Inside a hot cell, this link joins a manipulator's shoulder to its elbow, 354 mm apart. Take the shoulder axis as zero. A 15 mm shaft passes there and a 10 mm pin at the elbow. Each carries a pulley cartridge 31.5 long, with rims 42.6 across; 1.2 and 1.6 mm ropes come from behind the shoulder, run over the tops and drop ahead of the elbow, and must not jump off.

A sprocket seats on the right side, 19.05 from the middle plane, with three M4 screws and three 4 mm dowels on a 16 mm radius. A chain guard on the left has M3 screws at 268 and 282, 8 below the axis. When the forearm folds, pulleys 26.4 across come up to 46 behind and 32 below the elbow axis. The 3 kg load twists the link by 23.6 N m or bends it sideways by 34. Yearly need: 60.

Twist and sideways bending call for a closed section with room for the ropes. Stock 6061 box, 50.8 × 38.1 with 3.175 walls, gives both: 31.75 inside takes the cartridges with 0.25 to spare, and the sides fall at 19.05. Sideways, 34 N m gives 34,000 / 6,070 = 5.6 MPa in the full section.

The box is sawn, its ends are rounded about the two axes, and both walls are bored in line. The upper wall runs 4 mm past each axis. It stands 0.9 mm over the pulleys' rims, so a slack rope can't get out.

The underside stops 66 mm short of the elbow, because the folding pulleys swing up into that space; at the shoulder it starts at 14. The open stretch is the weak spot: there the twist gives about 23,600 × 3.175 / 1,420 = 53 MPa. The sprocket's screws are countersunk from inside, and 9.5 mm holes in the far wall let the key through. Dowel holes and two M3 threads complete it.

The model, in FreeCAD:

```python
"""Slave upper arm."""

import math
import FreeCAD as App
import Part
from FreeCAD import Vector


def sin(angle):
    return math.sin(math.radians(angle))


def cos(angle):
    return math.cos(math.radians(angle))


UPPER_ARM = {"Master": 215, "Slave": 354}
CLEARANCE = {3: 3.4, 4: 4.5, 5: 5.5, 6: 6.6, 8: 9}
SUNK_HEAD = 2.24  # times the thread
LEAD = 0.3  # lead-in chamfer
SLIP = 0.03
SHOULDER_BEARING = (15, 28, 7)
SHAFT_D = 10
SHOULDER_SHAFT_D = SHOULDER_BEARING[0]
ARM_H, ARM_W, ARM_WALL = 50.8, 38.1, 3.175
ARM_NOTCHES = {"Master": ((14, 8), (-4, 66)), "Slave": ((-4, -4), (14, 66))}  # top and underside: how far short of shoulder and elbow the wall ends
ARM_NOTCH_R = 5
GUARD_SCREWS, GUARD_SCREW_Y = (-86, -72), -8  # from the slave elbow
KEY_HOLE_D = 9.5
SPROCKET_BOLTS_R = 16
DOWEL_D = 4
DOWEL_ANGLE = 60


def slot(length, r, z0, height):
    """A bar with round ends, centred on x = 0 and x = length."""
    a, b = Vector(0, r, z0), Vector(0, -r, z0)
    c, d = Vector(length, -r, z0), Vector(length, r, z0)
    rim = Part.Wire([
        Part.Arc(a, Vector(-r, 0, z0), b).toShape(),
        Part.LineSegment(b, c).toShape(),
        Part.Arc(c, Vector(length + r, 0, z0), d).toShape(),
        Part.LineSegment(d, a).toShape(),
    ])
    return Part.Face(rim).extrude(Vector(0, 0, height))


def rounded_box(x0, x1, y0, y1, z0, z1, r):
    """A box with its edges along y rounded."""
    box = Part.makeBox(x1 - x0, y1 - y0, z1 - z0, Vector(x0, y0, z0))
    return box.makeFillet(r, [e for e in box.Edges if e.BoundBox.YLength > (y1 - y0) / 2])


def plain_hole(d, depth, mouth, way, lead=0):
    """What a hole takes away, from its mouth along way."""
    if not lead:
        return Part.makeCylinder(d / 2, depth, mouth, way)
    cone = Part.makeCone(d / 2 + lead, d / 2, lead, mouth, way)
    return cone.fuse(Part.makeCylinder(d / 2, depth - lead, mouth + way * lead, way))


def sunk_hole(d, depth, mouth, way):
    return plain_hole(CLEARANCE[d], depth, mouth, way, (SUNK_HEAD * d - CLEARANCE[d]) / 2)


def bolt_circle(radius, z=0, first=0):
    return [Vector(radius * cos(first + 120 * k), radius * sin(first + 120 * k), z) for k in range(3)]


SIDES = (1, -1)
UP, DOWN = Vector(0, 0, 1), Vector(0, 0, -1)
arm = "Slave"
holes = [(-1, x, GUARD_SCREW_Y, 3) for x in GUARD_SCREWS]

length, inside = UPPER_ARM[arm], ARM_W / 2 - ARM_WALL
part = slot(length, ARM_H / 2, -ARM_W / 2, ARM_W)
hollow_h = ARM_H - 2 * ARM_WALL
part = part.cut(Part.makeBox(length + 2 * ARM_H, hollow_h, 2 * inside, Vector(-ARM_H, -hollow_h / 2, -inside)))

for y0, (at_shoulder, at_elbow) in zip((0, -ARM_H), ARM_NOTCHES[arm]):
    for x0, x1 in ((-ARM_H, at_shoulder), (length - at_elbow, length + ARM_H)):
        part = part.cut(rounded_box(x0, x1, y0, y0 + ARM_H, -inside, inside, ARM_NOTCH_R))

for x, d in ((0, SHOULDER_SHAFT_D), (length, SHAFT_D)):
    for side in SIDES:
        part = part.cut(plain_hole(d + SLIP, ARM_WALL, Vector(x, 0, side * ARM_W / 2), Vector(0, 0, -side), LEAD))
for spot in bolt_circle(SPROCKET_BOLTS_R, ARM_W / 2, DOWEL_ANGLE):
    part = part.cut(plain_hole(DOWEL_D + SLIP, ARM_WALL, spot, DOWN))
for spot in bolt_circle(SPROCKET_BOLTS_R, inside):  # the sprocket's screws
    part = part.cut(sunk_hole(4, ARM_WALL, spot, UP))
for spot in bolt_circle(SPROCKET_BOLTS_R, -inside):  # their way in
    part = part.cut(plain_hole(KEY_HOLE_D, ARM_WALL, spot, DOWN))
for side, x, y, d in holes:
    part = part.cut(plain_hole(d, ARM_WALL, Vector(length + x, y, side * ARM_W / 2), Vector(0, 0, -side)))

result = part.removeSplitter()
Part.show(result)
```
